A caster's fork hangs from this kingpin and swivels with it; 40,000 a year. Upward from the underside of the fork's crown come 4.5 mm of nylon with a hexagon hole 13.1 mm across flats, a 2 mm washer, 24.5 mm of a spacer and bearing inner rings with 10 mm bores, and an M10 lock nut 11.4 mm high, which is driven from above with no access below. The nut must clamp the rings firmly without squeezing the nylon. Below the crown a tyre of 43.25 mm radius turns on an axle 24 mm to the side and 47.75 mm down, and a 10 mm sill bends the pin with about 23 N m at the lower bearing.

No stock bolt has so low a head together with a driving shoulder, and the quantity pays for heading tools. The head is 26 mm wide and only 3 mm high, thinned at its rim, which keeps it about 4 mm from the tyre.

Under the head sits a hexagon 13 mm across flats and 4.5 mm high. It fits the fork's hole and keeps the pin from turning while the nut is driven, to 15 N m and no more. All of that torque goes into the nylon: at 15 N m the flats press it with up to about 120 MPa, which glass-filled nylon bears, but the usual 45 N m or so for M10 would round out the hole. Less some 5 N m for the nut's locking ring, 15 N m still clamps the rings with about 5 kN. The hexagon is as high as the nylon is thick, so the washer lands on steel and the nut's force goes round the fork.

The shank is ground to 9.965 mm, which 5 to 8 µm of zinc all round bring to about 9.98 mm for the bearings. At 23 N m on 98 mm³ it sees about 235 MPa; hardened to class 8.8 it yields near 640 MPa. The corner between hexagon and shank bends almost as hard, and if it were sharp, cracks would start there. Its radius of 0.25 mm keeps the peak of this bending near 540 MPa and, at 10.48 mm across, still clears the washer's 10.5 mm bore. The last 15 mm of the 45 mm length carry a rolled M10 thread, which starts just inside the stack so that the nut can close it. Zinc plating keeps off rust.

CAD program (CadQuery, mm):

```python
"""Stem bolt. Kingpin with a low head, which leaves the tyre its room; the hexagon keeps it from turning in the fork.

Drawn head up, upside down to its place in the cart: z = 0 is the head's face that meets the underside of the fork's crown, and the shank runs to -z."""

import math
import cadquery as cq

CROWN_FLOOR = 4.5
STEM_D = 10
STEM_SHANK = 9.98
STEM_LENGTH = 45
STEM_THREAD = 15
STEM_HEX = 13
STEM_FILLET = 0.25  # between hexagon and shank, inside the washer's bore
STEM_HEAD_D, STEM_HEAD_H, STEM_HEAD_RIM = 26, 3, 1.5

head, thread = STEM_HEAD_D / 2, STEM_THREAD - STEM_LENGTH
r, tip = STEM_SHANK / 2, STEM_D / 2

# Corners (radius, height) of the kingpin
stem_profile = [
    (0, STEM_HEAD_H),
    (head - 5, STEM_HEAD_H),
    (head, STEM_HEAD_RIM),
    (head, 0.3),
    (head - 0.3, 0),
    (r, 0),
    (r, thread + 2),
    (tip, thread),
    (tip, 1 - STEM_LENGTH),
    (tip - 1, -STEM_LENGTH),
    (0, -STEM_LENGTH),
]

hexagon = (
    cq.Workplane("XY")
    .polygon(6, STEM_HEX / math.cos(math.radians(30)))
    .extrude(-CROWN_FLOOR)
)

bolt = (
    cq.Workplane("XZ")
    .polyline(stem_profile)
    .close()
    .revolve(360, (0, 0, 0), (0, 1, 0))
    .union(hexagon)
)

result = (
    bolt.edges("%CIRCLE")
    .edges(cq.selectors.NearestToPointSelector((0, 0, -CROWN_FLOOR)))
    .fillet(STEM_FILLET)
)
```
